We're mounting a micro servo over the front of a single-board computer, where it turns a wide, light screen of 155 mm radius. You design the mount. Datum: middle of the board's front edge, top face, y to the rear.

The servo's shaft is upright at (0, 20). Its case is 19 x 13 mm, from x = -13 to 6, and hangs 7.4 mm below its ears. The ears' undersides lie at z = 9, with screw holes at x = -15.5 and 8.5. Its lead leaves at the rear, at x = -9.

You can fix to the board's hole at (10, 25.5), M2.5, and to a seat at (-32.5, 20), its rim level with the board's top face: 5.4 mm bore, 1 mm deep, with an M2 insert below. Header pins 8.5 mm high stand between, at x = -27 to -22. A capacitor 7.5 mm across and 10 mm high stands at (20.5, 13). The screen's hub has a flat underside 41.6 mm across at z = 16. The servo stalls at 0.15 N m, and a 2 N knock on the screen's edge tilts the hub. Ten a year.

Stall torque is easy: the two fixings are 43 mm apart, so each sees 0.15 / 0.043 = 3.5 N. The knock matters more, since 2 N at 155 mm is 0.31 N m on a small shaft.

So a ring, 41.6 mm outside and 37.6 mm inside, stands under the hub on four 3 mm posts that bear on the board. I leave 0.5 mm between them: the hub turns free, and lands on the ring once the screen's edge is pushed about 3.7 mm.

The servo sits in a 3.5 mm deck with a window open to the front and a notch behind for its lead. Its ears rest on bosses with 1.8 mm pilot holes, 7 mm deep, for tapping screws. An arm crosses 1 mm above the header to the leg, whose 5 mm pilot drops into the seat. Both fixing screws sit in deep counterbores.

It is printed upright in PA12 powder, for round pilots and a flat deck.

The part in CadQuery (millimetres):

```python
"""Servo bridge."""

import math
import cadquery as cq

FIT = 0.2  # clearance a side on printed pieces
LEAD_IN = 0.4  # chamfer on seats and spigots
M2_CLEAR, M25_CLEAR = 2.4, 2.9  # clearance holes
M2_HEAD_ROOM, M25_HEAD_ROOM = 4.4, 5.4  # counterbores for ISO 7045
HUB_FLOOR = 1.4
PILOT_H = 1
PI_HOLES = [(10, 25.5), (-15.5, 80)]
SERVO_L = 19
SERVO_W = 13
SERVO_AX = 6
EARS = 28
EAR_PITCH = 24
EAR_PILOT = 1.8
SERVO_MID = SERVO_AX - SERVO_L / 2
EAR_X = (SERVO_MID - EAR_PITCH / 2, SERVO_MID + EAR_PITCH / 2)
SERVO_LEAD = (-9, -5.5)
HORN_TOP = 8.4
AXIS_Y, EAR_Z = 20, 9
LEG_AT = (-32.5, AXIS_Y)
LEG_D = 7
LEG_PILOT = 5
ARM_W = 6.4
ARM_Z = (9.5, 12.3)
DECK_T, DECK_X, DECK_Y, FOOT_T, FOOT_D, EAR_BOSS = 3.5, (-21, 12), (14, 34.5), 2, 7.6, 5.6
LEAD_NOTCH = (5, 5)  # behind the servo's window, for its lead
SKID_R, SKID_H, SKID_POST_D, SKID_POSTS = (18.8, 20.8), 4.7, 3, (-125, -55, 55, 125)  # a greased ring just under the hub, which catches it when a knock tilts the screen
SKID_GAP = 0.5  # the hub turns clear of the ring, and meets it only under a knock


def block(x0, x1, y0, y1, z0, z1):
    return cq.Workplane("XY", origin=(x0, y0, z0)).box(x1 - x0, y1 - y0, z1 - z0, centered=False)


def pegs(places, d, z0, z1):
    """Upright cylinders at the places (x, y)."""
    return cq.Workplane("XY", origin=(0, 0, z0)).pushPoints(places).circle(d / 2).extrude(z1 - z0)


def seat(places, z, d, depth):
    """Cutters for flat-bottomed holes with a lead-in, down from the height z."""
    cutter = (
        cq.Workplane("XZ")
        .polyline([(0, -depth), (d / 2, -depth), (d / 2, -LEAD_IN), (d / 2 + LEAD_IN, 0), (d / 2 + LEAD_IN, LEAD_IN), (0, LEAD_IN)])
        .close()
        .revolve(360, (0, 0), (0, 1))
        .val()
    )
    return cq.Workplane("XY", origin=(0, 0, z)).pushPoints(places).eachpoint(lambda loc: cutter.moved(loc), True)


def bearing(angle, r):
    """The point r from the axis, so many degrees from straight ahead."""
    return r * math.sin(math.radians(angle)), -r * math.cos(math.radians(angle))


ears, foot = [(x, AXIS_Y) for x in EAR_X], PI_HOLES[:1]
arm = (AXIS_Y - ARM_W / 2, AXIS_Y + ARM_W / 2)
back, skid = AXIS_Y + SERVO_W / 2 + FIT, EAR_Z + HORN_TOP - HUB_FLOOR - SKID_GAP
posts = [(x, AXIS_Y + y) for x, y in (bearing(angle, sum(SKID_R) / 2) for angle in SKID_POSTS)]

bridge = (
    block(*DECK_X, *DECK_Y, EAR_Z - DECK_T, EAR_Z)
    .edges("|Z")
    .fillet(DECK_T / 2)
    .union(pegs(ears, EAR_BOSS, FOOT_T, EAR_Z))
    .union(pegs(foot, FOOT_D, 0, EAR_Z))
)

# window for the servo, open to the front; the plug is dropped through it first, and the lead then runs down the notch
window_lead_in = (
    cq.Workplane("XY", origin=(SERVO_MID, AXIS_Y, EAR_Z))
    .rect(SERVO_L + 2 * (FIT + LEAD_IN), SERVO_W + 2 * (FIT + LEAD_IN))
    .workplane(offset=-2 * LEAD_IN)
    .rect(SERVO_L + 2 * (FIT - LEAD_IN), SERVO_W + 2 * (FIT - LEAD_IN))
    .loft()
)
bridge = (
    bridge.cut(block(SERVO_AX - SERVO_L - FIT, SERVO_AX + FIT, 0, back, 0, EAR_Z))
    .cut(block(SERVO_LEAD[0] - LEAD_NOTCH[0] / 2, SERVO_LEAD[0] + LEAD_NOTCH[0] / 2, back, back + LEAD_NOTCH[1], 0, EAR_Z))
    .cut(window_lead_in)
)

# the arm passes over the header to the leg, whose pilot drops into the seat
pilot = pegs([LEG_AT], LEG_PILOT, -PILOT_H, 0).faces("<Z").edges().chamfer(LEAD_IN)
bridge = (
    bridge.union(block(DECK_X[0], SERVO_MID - EARS / 2 - 2 * FIT, *arm, EAR_Z - DECK_T, ARM_Z[1]))
    .union(block(LEG_AT[0], DECK_X[0], *arm, *ARM_Z))
    .union(pegs([LEG_AT], LEG_D, 0, ARM_Z[1]))
    .union(pilot)
)

# the ring under the hub stands on four posts, which bear on the computer's board
ring = (
    cq.Workplane("XY", origin=(0, AXIS_Y, skid - SKID_H))
    .circle(SKID_R[1])
    .circle(SKID_R[0])
    .extrude(SKID_H)
    .faces(">Z")
    .edges()
    .chamfer(LEAD_IN)
)
bridge = bridge.union(ring).union(pegs(posts, SKID_POST_D, 0, skid - SKID_H / 2))

bridge = (
    bridge.cut(seat(ears, EAR_Z, EAR_PILOT, EAR_Z - FOOT_T))
    .cut(pegs(foot, M25_CLEAR, 0, EAR_Z))
    .cut(pegs(foot, M25_HEAD_ROOM, FOOT_T, EAR_Z))
    .cut(pegs([LEG_AT], M2_CLEAR, -PILOT_H, ARM_Z[1]))
    .cut(pegs([LEG_AT], M2_HEAD_ROOM, FOOT_T - PILOT_H, ARM_Z[1]))
)

result = bridge
```
